- Ties the outer cheek of a wheel fork to the inner one, which alone is fixed to the frame.
- Datum: wheel axle, and the brake line that leaves it toward the rear, rising at 52 degrees; distances are along the line and behind it.
- Cheeks: inner faces 62 mm apart, each 4.8 mm thick. Their straight rear edge lies 56 mm behind the line, from 128 to 254 mm along.
- Tyre: radius 100, width 50.
- Brake actuator: reaches 20 mm behind the line.
- Brake guide: a 19 mm plate welded between the same cheeks, from 122 to 141 mm along; reaches 27 mm behind the line.
- Load: the outer cheek brings half of a 1 kN wheel load, 500 N, across to the inner one; side knocks come on top.
- Open below to mortar and stones.
- Make 600 a year.

The outer cheek's 500 N enters at the axle, 157 mm ahead of the web's middle, and would twist a web that stood alone by 79 N m. The brake guide, whose middle is 76 mm nearer the axle, shares the load: 1,030 N goes through the guide, and 530 N the other way through the web. Carrying 530 N across the 66.8 mm between the cheeks' middles makes a moment of 35 N m. Over a joint 116 mm long that is a couple of only 310 N. The part of the force that stands square to the plate, 330 N, bends it to 50 MPa at most, about a fifth of S235's yield. So length does the work and the plate can be thin. A few round spacers would cost less weld but let the cheeks lozenge.

The web is a plain rectangle, 62 x 116 mm, laser-cut from 4.76 mm S235, the cheeks' own gauge, so both sides of the weld heat alike. Its width is the fork's gap. It uses nearly all of the cheeks' straight rear edge, and 4 to 6 mm stay free at the ends for the weld to turn round. It has no holes. The corners have a 1 mm radius.

The part in CadQuery (millimetres):

```python
"""Fork web.

x runs across the fork from its middle, and y along the brake line from the axle; z = 0 is the face toward that line, 47.2 mm behind it, and z points away from it.
"""

import cadquery as cq

T_PLATE = 4.76
FORK_GAP = 62
FORK_WEB = (134, 250)

web = (
    cq.Workplane("XY")
    .center(0, sum(FORK_WEB) / 2)
    .rect(FORK_GAP, FORK_WEB[1] - FORK_WEB[0])
    .extrude(T_PLATE)
    .edges("|Z")
    .fillet(1)
)

result = web
```
